- Closes the tail end of a manipulator's boom against dust and spatter.
- Boom: rectangular steel tube, 120 x 220 mm, 5 mm wall, 8 mm outer corner radii, sawn square.
- No working load. The tail travels through the workshop at up to 2.2 m/min, so the part must have no sharp or projecting edge.
- The boom is stress-relieved in a furnace with this part in place, and later painted. Air inside must be able to expand and damp air to escape.
- It never has to come off.
- The space behind the tube's end is free. Only a cable tray on the tube's top runs past it, by 35 mm.
- 40 a year.

With no load to carry and no need to open it again, a welded plate is the simplest cover. I take 5 mm S235, the same thickness as the tube's wall, so that both heat evenly under the weld.

The plate measures 115 x 215 mm, 5 mm less than the tube each way. It lies on the tube's end and covers half of the wall along each side. The other 2.5 mm is a ledge for the fillet weld, which so stays within the tube's outline and leaves nothing to catch on. The corners have the tube's 8 mm radius; there the ledge widens to 3.5 mm, and the plate still covers 1.5 mm of the wall.

An 8 mm hole lets the air out in the furnace and lets the boom breathe afterwards. It sits on the centre line, 20 mm above the tube's lower face, where little spatter finds its way in. Outline and hole are laser-cut in one go.

The weld covers only the 2.5 mm of the plate's edge next to the tube, and a square rim on the outer face would stay as sharp as the laser leaves it. So that rim is broken by 1 mm all round before the plate is welded on, and the hole's mouth with it. That leaves 1.5 mm of plain edge between weld and chamfer. The chamfered face points away from the tube.

CAD program (build123d, mm):

```python
"""Boom end plate."""

from functools import cache
from build123d import *

BOOM_H = 220
BOOM_W = 120
BOOM_WALL = 5
BOOM_CORNER = 8
END_T = 5
EDGE_BREAK = 1


def holes(d, points=((0, 0),), plane=Plane.XY, depth=None):
    with Locations(*[plane.location * Pos(u, v) for u, v in points]):
        Hole(d / 2, depth)


def rounded(w, h, radius, at=(0, 0)):
    with BuildSketch() as outline:
        with Locations(at):
            RectangleRounded(w, h, radius)
    return outline.sketch


@cache
def make_boom_end_plate():
    with BuildPart() as plate:
        extrude(rounded(BOOM_W - BOOM_WALL, BOOM_H - BOOM_WALL, BOOM_CORNER), END_T)
        holes(8, [(0, 20 - BOOM_H / 2)])  # vent
        chamfer(plate.edges().group_by(Axis.Z)[-1], EDGE_BREAK)  # rim and vent, on the face away from the tube
    return plate.part


result = make_boom_end_plate()
```
